A drone's landing leg is screwed up against the underside of its lower frame plate, and this part fills the space above, so that the upper plate shares the leg's bending moment. The plates' inner faces are 32 mm apart. Measured from the leg's centre on the plate, one M4 screw passes 8.5 mm inboard, and two M3 screws pass 14 mm outboard and 8 mm to either side; all three run through both plates into the leg's fitting. In one of the four positions a 5.7 mm cable sleeve also passes upright, 3.5 mm outboard of the centre. A hard landing puts 20 N m into the joint and pulls the M4 screw with about 0.6 kN. Mass matters, some rain may get in, and 200 are needed a year.

The block has to keep the plates exactly 32 mm apart while three long screws clamp through it. Little metal is needed beyond a column round each screw and walls to join them.

I mill it from 6061 aluminium: holes and outline in one set-up, then the faces to height. The outline is the triangle of the three screws, grown by 3.75 mm. That leaves 1.5 mm of metal round the 4.5 mm clearance hole for the M4. Tightened to 3 N m, the M4 clamps with about 3000 / (0.2 × 4) = 3750 N, and a landing adds at most 600 N. Even if that ring alone bore both, it would see 4350 / 28 mm² = 155 MPa, against a yield of at least 240 MPa for 6061-T6.

The middle is hollowed right through, which saves mass and gives the cable sleeve its way, so one block serves all four places. The hollow's corners have a radius of 4.2 mm, so that an 8 mm cutter can reach the full 32 mm depth. The thinnest wall is about 1.35 mm. Anodising guards it against damp.

The part in build123d (millimetres):

```python
"""Leg block. Stands between the plates over a leg's socket, so that both plates take the leg's moment."""

from build123d import *

M3_CLEAR = 3.4
M4_CLEAR = 4.5
DECK = 16  # half the gap between the plates' inner faces
LEG_BLOCK_BOSS_D, LEG_BLOCK_HOLLOW, LEG_BLOCK_HOLLOW_R = 7.5, [(-0.5, 0), (7, -3.6), (12, 0), (7, 3.6)], 4.2
SOCKET_HOLES, SOCKET_SCREWS = [(-8.5, 0), (14, 8), (14, -8)], (4, 3, 3)  # the inboard screw takes the pull of a landing
SOCKET_CLEAR = [{3: M3_CLEAR, 4: M4_CLEAR}[d] for d in SOCKET_SCREWS]

with BuildPart() as block:
    with BuildSketch():
        Polygon(*reversed(SOCKET_HOLES), align=None)
        offset(amount=LEG_BLOCK_BOSS_D / 2)
    extrude(amount=2 * DECK)
    with BuildSketch():
        Polygon(*LEG_BLOCK_HOLLOW, align=None)
        offset(amount=LEG_BLOCK_HOLLOW_R)
    extrude(amount=2 * DECK, mode=Mode.SUBTRACT)
    for place, d in zip(SOCKET_HOLES, SOCKET_CLEAR):
        with Locations(place):
            Hole(d / 2)

result = block.part
```
